We need the body of a small robot that creeps on toothbrush bristles; everything else is fixed to it. It should look like a toothbrush head with the start of its neck. Measure from the nose tip, on the underside.

- 51 tufts, 1.6 mm across, in 14 rows 2.3 mm apart, the first at 2.5 mm. They sit three or four to a row, at least 2.05 mm apart. All lean 15°, tips toward the nose. Each is held by a driven metal anchor, 1.9 × 1.4 × 0.25 mm.
- Soft rubber is moulded on afterwards: 1.8 mm deep in both flanks, measured at the underside, from 8.8 to 29.9 mm, joined across the back at 20.5 mm by a strip 3 mm wide and 1 mm deep.
- A motor sits on 1 mm tape on the back and shakes with 0.21 N.
- A button cell, 11.6 × 5.4 mm, stands on its rim at 29.5 mm, on the same tape. Its lowest line is 0.6 mm above the back.

Room: 50 × 18 mm. Yearly need: 20,000.

Fifty-one blind holes at one common slant decide how this is made. I injection mould it in polypropylene, which gives way to a driven anchor and closes behind its ends. The head lies aslant in the mould, so every hole pin draws with the core. Side slides form the flanks and their recesses.

The holes are 3 mm deep with 0.6° of draft. At 5.6 mm thick, about 1.5 mm of plastic is left between the holes and the rubber's channel in the back. I mould the holes plain, since each anchor cuts its own slots. The model shows the head with those slots already cut, so set `fitted` to False before a mould is made from it. Those slots are turned 30°, because anchors set along the head would in places face the next row's end to end, with only 0.3 mm between them.

The cell sits 0.6 mm above the back on 1 mm of tape, so it needs a hollow 0.4 mm deep. I shape it as the cell's own rim plus the tape's thickness, so it places the cell lengthwise and sideways. The neck rises to a cut face at 40.2 mm, where the gate goes.

The model, in FreeCAD:

```python
"""Head. Moulded with plain holes. Each anchor cuts its own two slots as it is driven home.
Drawn here with the slots cut; fitted = False gives the head as moulded."""

import FreeCAD as App
import Part
from FreeCAD import Vector
from math import asin, degrees, radians, sin, sqrt, tan

HEAD_T = 5.6
HEAD_HALF = 7.25
WIDEST_X = 17.2
NOSE_R = 5.1
FLANK_DRAFT = 6.0
BACK_R = 1.9
RIM_R = 0.3
DRAFT = 1.0
BAND_FROM, BAND_TO = 8.8, 29.9
NECK = [  # x, half width, underside, back, radius below, radius above
    (31.8, 4.6, 0.0, HEAD_T, 0.4, 2.0),
    (34.2, 3.9, 0.3, 6.0, 0.7, 2.1),
    (36.6, 3.45, 1.1, 6.8, 1.1, 2.2),
    (38.6, 3.35, 1.9, 7.6, 1.4, 2.2),
    (40.6, 3.35, 2.6, 8.3, 1.6, 2.2),
]
HEAD_LENGTH = 40.2
SEAT_DEPTH = 0.4  # a hollow under the tape that takes the cell's rim
BAND_T = 1.8
BRIDGE_X, BRIDGE_W, BRIDGE_T, BRIDGE_DRAFT = 20.5, 3.0, 1.0, 20.0  # under the tape, it feeds and keys both bands
LEAN = 15.0
HOLE_D, HOLE_DEPTH, HOLE_DRAFT, HOLE_R = 1.6, 3.0, 0.6, 0.3
ROW_X, ROW_PITCH = 2.5, 2.3
ROWS = [  # count, pitch and filament of each row from the nose on
    (3, 2.5, "nose"), (4, 2.5, "nose"), (4, 2.4, "nose"), (3, 2.7, "teal"), (4, 2.1, "teal"),
    (4, 2.2, "white"), (4, 2.4, "teal"), (4, 2.4, "white"), (4, 2.4, "teal"), (4, 2.15, "white"),
    (4, 2.05, "teal"), (3, 2.1, "teal"), (3, 2.05, "white"), (3, 2.4, "white"),
]
ANCHOR_T, ANCHOR_H, ANCHOR_L = 0.25, 1.4, 1.9  # 0.3 longer than its hole is wide
ANCHOR_TURN = 30.0  # so that the cuts of neighbours miss each other
ANCHOR_GRIP = 0.08  # what the plastic gives without being cut
FOLD = 0.7  # depth of the tuft's fold behind its anchor
TAPE_T = 1.0
CELL_D, CELL_T = 11.6, 5.4
CAN_H = 5.1
CAN_R = 0.7
CELL_X = 29.5  # down in its seat and square on the centre line, where the robot is hardest to tip
FLANK_R = ((WIDEST_X - NOSE_R) ** 2 + HEAD_HALF**2 - NOSE_R**2) / (2 * (HEAD_HALF - NOSE_R))
TUFTS = [(ROW_X + row * ROW_PITCH, (k - (count - 1) / 2) * pitch)
         for row, (count, pitch, _) in enumerate(ROWS) for k in range(count)]
ORIGIN, Y_AXIS, Z_AXIS = Vector(0, 0, 0), Vector(0, 1, 0), Vector(0, 0, 1)


def half_width(x):
    """Half the width of the head's underside, along its flank."""
    return HEAD_HALF - FLANK_R + sqrt(FLANK_R**2 - (x - WIDEST_X) ** 2)


def rounded_wire(points, radii):
    """A closed polygon with a radius at each corner, 0 for a sharp one."""
    corners = []
    for i, (point, radius) in enumerate(zip(points, radii)):
        back = (points[i - 1] - point).normalize()
        ahead = (points[(i + 1) % len(points)] - point).normalize()
        half = back.getAngle(ahead) / 2
        reach = radius / tan(half)
        middle = point + (back + ahead).normalize() * (radius / sin(half) - radius)
        corners.append((point + back * reach, middle, point + ahead * reach))
    edges = []
    for i, (start, middle, end) in enumerate(corners):
        if radii[i]:
            edges.append(Part.Arc(start, middle, end).toShape())
        edges.append(Part.LineSegment(end, corners[(i + 1) % len(corners)][0]).toShape())
    return Part.Wire(edges)


def skin_sector(centre, radius, start, angle):
    """A sector of a drafted disc with the head's rounded rims."""
    top = radius - HEAD_T * tan(radians(FLANK_DRAFT))
    points = [Vector(0, 0, 0), Vector(radius, 0, 0), Vector(top, 0, HEAD_T), Vector(0, 0, HEAD_T)]
    profile = Part.Face(rounded_wire(points, (0, RIM_R, BACK_R, 0)))
    sector = profile.rotated(ORIGIN, Z_AXIS, start).revolve(ORIGIN, Z_AXIS, angle)
    return sector.translated(centre)


def brush_skin():
    """The outside of head and bands together, from the nose to behind the bands."""
    turn = degrees(asin((WIDEST_X - NOSE_R) / (FLANK_R - NOSE_R)))
    nose = skin_sector(Vector(NOSE_R, 0, 0), NOSE_R, 90 + turn, 180 - 2 * turn)
    flank = skin_sector(Vector(WIDEST_X, HEAD_HALF - FLANK_R, 0), FLANK_R, 45, 45 + turn)
    flank = flank.common(Part.makeBox(BAND_TO, 2 * HEAD_HALF, HEAD_T + 2, Vector(0, 0, -1)))
    return nose.multiFuse([flank, flank.mirror(ORIGIN, Y_AXIS)]).removeSplitter()


def band_room():
    """The room that the far band takes out of the head's flank."""
    taper = HEAD_T * tan(radians(DRAFT))
    side = Part.makePolygon([
        Vector(BAND_FROM, 0, 0),
        Vector(BAND_TO + 1, 0, 0),
        Vector(BAND_TO + 1, 0, HEAD_T),
        Vector(BAND_FROM - taper, 0, HEAD_T),
        Vector(BAND_FROM, 0, 0),
    ])
    room = Part.Face(side).extrude(Vector(0, 2 * HEAD_HALF, 0))
    centre = Vector(WIDEST_X, HEAD_HALF - FLANK_R - BAND_T, 0)
    return room.cut(Part.makeCone(FLANK_R, FLANK_R - taper, HEAD_T, centre))


def bridge_room():
    """The channel across the head's back, from one band to the other."""
    top = BRIDGE_W / 2
    bottom = top - BRIDGE_T * tan(radians(BRIDGE_DRAFT))
    profile = Part.makePolygon([
        Vector(BRIDGE_X - top, -HEAD_HALF, HEAD_T),
        Vector(BRIDGE_X - bottom, -HEAD_HALF, HEAD_T - BRIDGE_T),
        Vector(BRIDGE_X + bottom, -HEAD_HALF, HEAD_T - BRIDGE_T),
        Vector(BRIDGE_X + top, -HEAD_HALF, HEAD_T),
        Vector(BRIDGE_X - top, -HEAD_HALF, HEAD_T),
    ])
    return Part.Face(profile).extrude(Vector(0, 2 * HEAD_HALF, 0))


def seat_room():
    """The cell's can with the tape's thickness round it. Its hollow in the head's back places the cell both ways."""
    base = Vector(CELL_X, CELL_T / 2 + TAPE_T, HEAD_T + TAPE_T + CELL_D / 2 - SEAT_DEPTH)
    can = Part.makeCylinder(CELL_D / 2 + TAPE_T, CAN_H + 2 * TAPE_T, base, Vector(0, -1, 0))
    rims = [e for e in can.Edges if isinstance(e.Curve, Part.Circle)]
    return can.makeFillet(CAN_R + TAPE_T, rims)


def neck_section(x, half, under, back, r_under, r_back):
    top = half - (back - under) * tan(radians(FLANK_DRAFT))
    points = [Vector(x, -half, under), Vector(x, half, under), Vector(x, top, back), Vector(x, -top, back)]
    return rounded_wire(points, (r_under, r_under, r_back, r_back))


def head_body():
    """The head without its tuft holes."""
    skin, room, bridge, seat = brush_skin(), band_room(), bridge_room(), seat_room()
    sections = [neck_section(*row) for row in [(BAND_TO, half_width(BAND_TO), 0, HEAD_T, RIM_R, BACK_R), *NECK]]
    head = skin.cut(room).cut(room.mirror(ORIGIN, Y_AXIS))
    neck = Part.makeLoft(sections, True, False, False, 8)
    head = head.fuse(neck).removeSplitter()
    beyond = Part.makeCylinder(20, 5, Vector(HEAD_LENGTH, 0, NECK[-1][2]), Vector(1, 0, tan(radians(2 * DRAFT))))
    return head.cut(beyond).cut(bridge).cut(seat).removeSplitter()


def tuft_hole():
    """The pin that forms a hole, from 1 below its mouth."""
    taper = tan(radians(HOLE_DRAFT))
    pin = Part.makeCone(HOLE_D / 2 + taper, HOLE_D / 2 - HOLE_DEPTH * taper, HOLE_DEPTH + 1, Vector(0, 0, -1))
    return pin.makeFillet(HOLE_R, [e for e in pin.Edges if e.CenterOfMass.z > HOLE_DEPTH - 0.01])


fitted = True

body, room = head_body(), tuft_hole()
if fitted:
    length, width = ANCHOR_L - ANCHOR_GRIP, ANCHOR_T - ANCHOR_GRIP
    slot = Part.makeBox(length, width, HOLE_DEPTH, Vector(-length / 2, -width / 2, -FOLD))
    room = room.fuse(slot.rotated(ORIGIN, Z_AXIS, ANCHOR_TURN)).removeSplitter()

# each hole's mouth is at z = 0, and the hole leans from there
holes = [room.rotated(ORIGIN, Y_AXIS, LEAN).translated(Vector(x, y, 0)) for x, y in TUFTS]

result = body.cut(holes)
Part.show(result)
```
